- Takes the whole lifting force of a robot's deck from one central strut and passes it to two beams.
- Datum: the deck plate's underside, on the strut's axis; x along the robot, y across.
- The beams run along x, 50 deep, with their inner faces at y ±97. They are hollow sections 90 x 50 x 3, their corners rounded by 6. The deck plate lies flat on top, with 17 mm holes for the heads of the strut's screws and a 20 mm hole on the axis.
- A cart may bear on the deck's sides, at y ±261, over arms that are welded to the beams.
- The strut pushes up with 6.4 kN, 12 kN at the drive's rated force. Its foot is a ring 80 outside and 52 inside, with six M8 threads on a 65 circle. It must be set plumb at assembly, 1 mm any way.
- A 10 mm hexagon key must pass down the axis, to wind the lift by hand.
- Other units leave room from x −68 to 70.
- 150 a year; indoors.

The load comes down outside the beams' inner faces, at worst on the deck's sides, 261 from the middle. If the yoke bears that alone, it sees 12,000/2 x 261 = 1,566 N m at the drive's rated force. A flat plate thick enough for that would be heavy, so I bend 8 mm S355 into a channel, 130 wide and 50 deep. At the middle, with the holes taken off, the legs' lower edges see about 176 MPa, half of the steel's yield strength.

The legs are as deep as the beams, so the channel's ends can be welded to them over the 38 mm of flat between their rounded corners, and the web lies flush under the deck. Along the web the weld also fills the groove at the beam's upper corner, and is ground flush for the deck plate.

An inside radius of 16, twice the thickness, is kind to the steel and still leaves 82 mm of flat for the strut's 80 mm foot.

The six holes are 10 mm for M8 screws, which gives the 1 mm of adjustment. Two of them end 3.5 mm from the bends, so they are drilled after bending, to stay round. A 20 mm hole in the middle lets the key through.

The part in OpenSCAD (millimetres):

```openscad
// Lift yoke. Drawn a quarter turn from the brief's datum: here x runs across the robot, from beam to beam.

$fn = 96;
eps = 0.01;

KEY_WAY = 20;
NUT_HOLES = [for (a = [0, 45, 135, 180, 225, 315]) 32.5 * [cos(a), sin(a)]];  // the threads in the strut's foot
POST_Y = 142;
BEAM_W = 90;
BEAM_H = 50;
YOKE_W = 130;
YOKE_T = 8;
YOKE_R = 16;
BEAM_IN = POST_Y - BEAM_W / 2;

YOKE_HOLE = 10;  // wide: the strut is set plumb before its screws are tightened
YOKE_HOLES = [for (p = NUT_HOLES) [p.y, p.x]];

// A block below y = 0 with its two upper corners rounded.
module arch(width, height, r) {
    hull() {
        for (x = [-1, 1])
            translate([x * (width / 2 - r), -r])
                circle(r);
        translate([-width / 2, -height])
            square([width, height - r]);
    }
}

// The section of a bent U whose web lies on y = 0 with its outside; r is the inside radius.
module channel(width, leg, t, r) {
    difference() {
        arch(width, leg, r + t);
        translate([0, -t])
            arch(width - 2 * t, leg - t + eps, r);
    }
}

// A hole that goes down from z = 0 through a sheet.
module bore(d, depth) {
    translate([0, 0, -depth - eps])
        cylinder(d = d, h = depth + 2 * eps);
}

module yoke() {
    difference() {
        rotate([90, 0, 90])
            linear_extrude(2 * BEAM_IN, center = true)
                channel(YOKE_W, BEAM_H, YOKE_T, YOKE_R);
        for (p = YOKE_HOLES)
            translate(p)
                bore(YOKE_HOLE, YOKE_T);
        bore(KEY_WAY, YOKE_T);
    }
}

yoke();
```
